Needed: 30,000 a year of a small body that stands on a nailer's sheet-steel safety slide. It guides the depth screw's spindle, holds its click ball, and seats the spring that pushes the slide down.

Datum: the spindle's axis and the sheet's top face.
- Spindle: 7 mm, ending at height 19.5. It has flats, 6 mm across, at height 5.5, and a groove with a 4.2 mm floor at 13.5.
- Click parts: a 3 mm ball, and a spring 3 mm wide and 5.5 mm long as fitted.
- A 3 mm coiled pin in the groove must keep the spindle in.
- Slide spring: 10 mm outside, 26 mm long as fitted, up to a fixed face at 47.5. It pushes with 42 N, and 66 N when the slide is lifted 8 mm.
- The sheet turns up beside the body, its face 9.5 mm from the axis, with a 3 mm inner bend radius. The body must not rotate.
- The nose's barrel begins 12.5 mm from the axis, square to that direction.
- Outdoor dust and rain.

Several small seats on one axis suit a moulding, and the loads are low. I use PA6-GF30, which does not rust.

The body is a column 14.6 mm wide and 31.5 mm tall. A 7.5 mm bore takes the spindle from below, and a 10.8 mm bore from above takes the slide spring. A 1.5 mm floor between them, with its top at 21.5, carries the 66 N. Even if all of it pressed inside the lower bore's edge, that would be only 2 MPa of shear. The lower bore ends at 20, 0.5 mm above the spindle. If it ended at 19.5, just where the spindle ends, a spindle 0.1 mm too long would lift the body 0.1 mm off the sheet.

A pad 10 mm wide stands 0.2 mm off the upturned sheet and stops rotation. It starts 2.5 mm up, and the column's foot is cut back there, to clear the bend.

Opposite the pad, a small block holds ball and spring. Their 3.2 mm hole is drilled from the pad's side, through the spindle bore, and stops 11.5 mm beyond the axis. So the spring has a closed floor, and both parts go in before the spindle. The 3 mm pin hole crosses at height 13.5, 3.8 mm off the axis, and grips the pin.

The part in OpenSCAD (millimetres):

```openscad
// Detent body.

$fn = 96;
eps = 0.01;

DRAFT = 1;
CONTACT_T = 2;
CONTACT_Z = 76.5;
SHIELD_X = -10.5;
WHEEL = [1, 20];
SPINDLE_D = 7;
DETENT_Z = CONTACT_Z + CONTACT_T;
DETENT_TOP = 110;
BALL_Z = 84;
KEEPER_Z = 92;
SPRING_Z = 100;

module peg(d, length, draft) {
    cylinder(h = length, r1 = d / 2, r2 = d / 2 - length * tan(draft));
}

// a peg to cut with, its taper carried on past the face it opens
module bore(d, length, draft) {
    translate([0, 0, -eps])
        peg(d + 2 * eps * tan(draft), length + eps, draft);
}

KEEPER_X = -3.8;
DETENT_FLOOR = 11.5;

// clears the bend of the upturned sheet
module bend() {
    rotate([90, 0, 0])
        linear_extrude(10, center = true)
            polygon([[-8, -eps], [-6.4, -eps], [-6.4, 0], [-6.5, 2.5], [-8, 2.5]]);
}

// holds ball and spring
module arm() {
    length = 13.5;
    width = 6;
    height = 9;
    r = 1;
    hull()
        for (x = [r, length - r], y = [-1, 1])
            translate([x, y * (width / 2 - r), 0])
                peg(2 * r, height, DRAFT);
}

// stands 0.2 mm off the upturned sheet
module pad() {
    x0 = SHIELD_X + CONTACT_T + 0.2 - WHEEL[0];
    x1 = -6.5;
    size = [x1 - x0, 10];
    height = 18 - 2.5;
    inset = height * tan(0.6);
    translate([(x0 + x1) / 2, 0, 2.5])
        linear_extrude(height, scale = [1 - 2 * inset / size.x, 1 - 2 * inset / size.y])
            square(size, center = true);
}

module detent_moulding() {
    top = DETENT_TOP - DETENT_Z;
    seat = SPRING_Z - DETENT_Z;
    difference() {
        union() {
            difference() {
                peg(14.6, top, 0.6);
                bend();
            }
            arm();
            pad();
        }
        // ends 0.5 mm above the spindle, under a 1.5 mm floor
        bore(SPINDLE_D + 0.5, seat - 1.5, 0.5);
        translate([0, 0, top])
            rotate([180, 0, 0])
                bore(10.8, top - seat, DRAFT);
    }
}

module ball_hole() {
    translate([DETENT_FLOOR, 0, BALL_Z - DETENT_Z])
        rotate([0, -90, 0])
            cylinder(h = 25, d = 3.2);
}

module keeper_hole() {
    translate([KEEPER_X, 0, KEEPER_Z - DETENT_Z])
        rotate([90, 0, 0])
            cylinder(h = 20, d = 3, center = true);
}

difference() {
    detent_moulding();
    ball_hole();
    keeper_hole();
}
```
